- Joins a lamp's tube arm to a thin wall plate. Datum: the plate's outer face.
- Arm side: tube 11 mm across, with a mouth 9.1 mm wide and 5 mm deep, to be brazed on.
- Plate side: 1 mm sheet, flat for 17 mm, with a 10.7 mm square hole whose corners are rounded to 0.8 mm. Behind it lies a 2 mm washer with the same hole.
- Then come, in order, a toothed washer (0.6), an M10 × 1 nut (5), a ground lug (0.5), a toothed washer (0.6) and a second nut (3 mm).
- A wire sleeve 6 mm across runs through.
- Loads: 5.2 N m bending and 4.3 N m twist; the clamp's friction holds only part of the twist.
- Visible from the room; damp air.
- One per light, 20,000 a year.

Everything here lies on one axis, so the collar is turned from free-cutting steel bar, threaded, and has its square milled. Bare, this steel would rust in damp air, so once brazed to the arm it is plated in antique brass and lacquered. The thread is masked from the lacquer, which would insulate the arm from its ground lug.

The flange is 16.5 mm across, as wide as the plate's flat allows, and 3 mm thick. Its visible edge is rounded by 2.2 mm, which leaves a 12 mm face for the tube to butt on. The spigot is 9 mm across, for a gap of 0.05 mm a side, and 4.5 mm long, so it can't bottom in the mouth.

A 10.5 mm square takes the twist. Its sharp corners would measure 14.8 mm across, more than the hole's 14.5 mm, so they are turned to 14 mm. The square is 1.8 mm long: it passes the sheet and ends inside the washer, so the nut clamps the stack and not the square.

The stack adds up to 12.7 mm and the thread ends at 14 mm. The bore is 7 mm, and its far edge is countersunk for the sleeve.

The part in OpenSCAD (millimetres):

```openscad
// Collar. Its seat is z = 0. Above it, toward the wall, stand a square and the thread; below, the tube butts on it round the spigot.

$fn = 96;

COLLAR_D = 16.5;
COLLAR_H = 3;
COLLAR_ROUND = 2.2;
SPIGOT_D = 9;
SPIGOT_L = 4.5;
THREAD_D = 10;
THREAD_LEAD = 0.6;
WALL_END = 14;
WIRE_BORE = 7;
WIRE_LEAD = 0.3;
KEY_FLATS = 10.5;  // the square keys the wall plate
KEY_H = 1.8;
KEY_CORNERS = 14;
neck_d = KEY_CORNERS;
neck = KEY_H;
end = WALL_END;
eps = 0.01;

module collar() {
    rotate_extrude()
        polygon(concat(
            [[0, 0], [0, -COLLAR_H]],
            [for (i = [0 : 24])
                let (a = -90 + i * 90 / 24)
                [COLLAR_D / 2 - COLLAR_ROUND + COLLAR_ROUND * cos(a),
                 -COLLAR_H + COLLAR_ROUND + COLLAR_ROUND * sin(a)]],
            [[COLLAR_D / 2, 0]]
        ));
    translate([0, 0, -COLLAR_H - SPIGOT_L])
        cylinder(h = SPIGOT_L + eps, d = SPIGOT_D);
}

module key() {
    translate([0, 0, -eps])
        linear_extrude(neck + eps)
            intersection() {
                square(KEY_FLATS, center = true);
                circle(d = neck_d);
            }
}

module thread() {
    rotate_extrude()
        polygon([
            [0, -eps],
            [THREAD_D / 2, -eps],
            [THREAD_D / 2, end - THREAD_LEAD],
            [THREAD_D / 2 - THREAD_LEAD, end],
            [0, end]
        ]);
}

module wire_hole() {
    translate([0, 0, -COLLAR_H - SPIGOT_L - eps])
        cylinder(h = COLLAR_H + SPIGOT_L + end + 2 * eps, d = WIRE_BORE);
    translate([0, 0, end - WIRE_LEAD - eps])
        cylinder(
            h = WIRE_LEAD + 2 * eps,
            r1 = WIRE_BORE / 2 - eps,
            r2 = WIRE_BORE / 2 + WIRE_LEAD + eps
        );
}

difference() {
    union() {
        collar();
        key();
        thread();
    }
    wire_hole();
}
```
